- Pickers in muddy boots climb onto an orchard platform by two treads. This is one tread; 240 a year.
- It spans two upright side plates whose inner faces are 292 mm apart.
- The treads' tops are about 350 and 690 mm above the ground. The side plates slope, and offer at least 100 mm of depth at each tread.
- Load: one person stepping up hard, 1.5 kN at mid-span.
- Mud must fall through, and hands may grip the edges.
- Outdoors all year, washed with a hose.

One folded sheet gives a flat top and two stiff edges. I take 4 mm S235, laser-cut and folded down at front and back into a channel 88 mm deep from front to back and 38 mm high. It is 292 mm long and welded between the side plates.

Treated as simply supported, 1.5 kN at mid-span gives 1,500 x 292 / 4 = 110 Nm. Through the middle hole the section modulus is about 2.8 cm³, so the stress is about 40 MPa.

Five 22 mm holes at 50 mm pitch let mud and water through and give the sole an edge to bite on. The folds turn downward, so no raised lip catches a toe and no trough holds dirt. The outline's cut edges are broken by 0.3 mm with a power brush, for hands. The rims of the holes are drawn as cut, and that misses the need: they begin 33 mm in from the front and back edges, where the fingers of a gripping hand lie. They must be broken by 0.3 mm too, above and below, with a hand deburring tool; that still leaves the sole its edge.

The part in build123d (millimetres):

```python
"""Step tread."""

import functools
from build123d import *

TREAD_T = 4
STILE_Y = (1904, 2204)
STILE_T = 8
EDGE_BREAK = 0.3  # on the cut edges of large sheet pieces that hands meet
S235 = "mild steel S235"
YELLOW = "#f2a900 paint"


def outline(*corners):
    """A polygon; a corner (x, y, r) is rounded with r."""
    with BuildSketch() as flat:
        with BuildLine():
            Polyline(*[corner[:2] for corner in corners], close=True)
        make_face()
        for x, y, radius in (corner for corner in corners if len(corner) == 3):
            fillet(flat.vertices().sort_by_distance((x, y, 0))[0], radius)
    return flat.sketch


def offset_line(points, by):
    """The polyline moved to its left."""
    normals = [(Vector(b) - Vector(a)).normalized().rotate(Axis.Z, 90) for a, b in zip(points, points[1:])]
    return [tuple(Vector(p) + (m + n) * (by / (1 + m.dot(n))))[:2] for p, m, n in zip(points, normals[:1] + normals, normals + normals[-1:])]


def folded(points, t, radius=None):
    """Section of a sheet folded along a centre line; the inside radius is one thickness unless given."""
    radius = radius or t
    turns = [(Vector(b) - Vector(a)).cross(Vector(c) - Vector(b)).Z for a, b, c in zip(points, points[1:], points[2:])]
    faces = []
    for side in (1, -1):
        line = offset_line(points, side * t / 2)
        faces.append([line[0], *[(*p, radius + t * (turn * side < 0)) for p, turn in zip(line[1:], turns)], line[-1]])
    return outline(*faces[0], *reversed(faces[1]))


def holes(plane, diameter, *points, depth=4000, start=None):
    """Holes square to a plane: right through, or from start to depth."""
    with Locations(*[plane * Pos(x, y, 0 if start is None else start + depth / 2) for x, y in points]):
        Cylinder(diameter / 2, abs(depth), mode=Mode.SUBTRACT)


def cut_edges(sheet, t):
    """The edges of a sheet's outline and slots, on both its sides."""
    touching = {}
    for face in sheet.faces():
        for edge in face.edges().filter_by(lambda edge: not edge.is_closed and abs(edge.length - t) > 0.01):
            touching.setdefault(edge, []).append(face.normal_at(edge @ 0.5))
    return [edge for edge, normals in touching.items() if normals[0].dot(normals[-1]) < 0.5]


def row(pitch, count):
    return [pitch * (k - (count - 1) / 2) for k in range(count)]


PIECES, AS_CUT = {}, {}


def named(part, name, entry):
    part.label, PIECES[name] = name, entry
    return part


def piece(entry):
    """Enters the piece that a make_ function gives in the parts list, under the function's name."""
    def enter(make):
        folder = make.__name__.removeprefix("make_")
        listed = entry if "bought" in entry else {"folder": folder, **entry}
        return functools.cache(lambda: named(make(), folder.replace("_", " ").capitalize(), listed))
    return enter


def made(material, finish):
    return piece({"material": material, "finish": finish})


def brushed(t):
    """Sheet of thickness t that is too large for the tumbler: its cut edges are broken with a power brush at the bench. AS_CUT keeps its shape before that."""
    def break_edges(make):
        @functools.wraps(make)
        def broken():
            blank = AS_CUT[make.__name__.removeprefix("make_")] = make()
            return chamfer(cut_edges(blank, t), EDGE_BREAK)
        return broken
    return break_edges


@made(S235, YELLOW)
@brushed(TREAD_T)
def make_step_tread():
    with BuildPart() as tread:
        extrude(Plane.XZ * folded([(-42, -36), (-42, 0), (42, 0), (42, -36)], TREAD_T), (STILE_Y[1] - STILE_Y[0] - STILE_T) / 2, both=True)
        holes(Plane.XY, 22, *[(0, y) for y in row(50, 5)])
    return tread.part


result = make_step_tread()
```
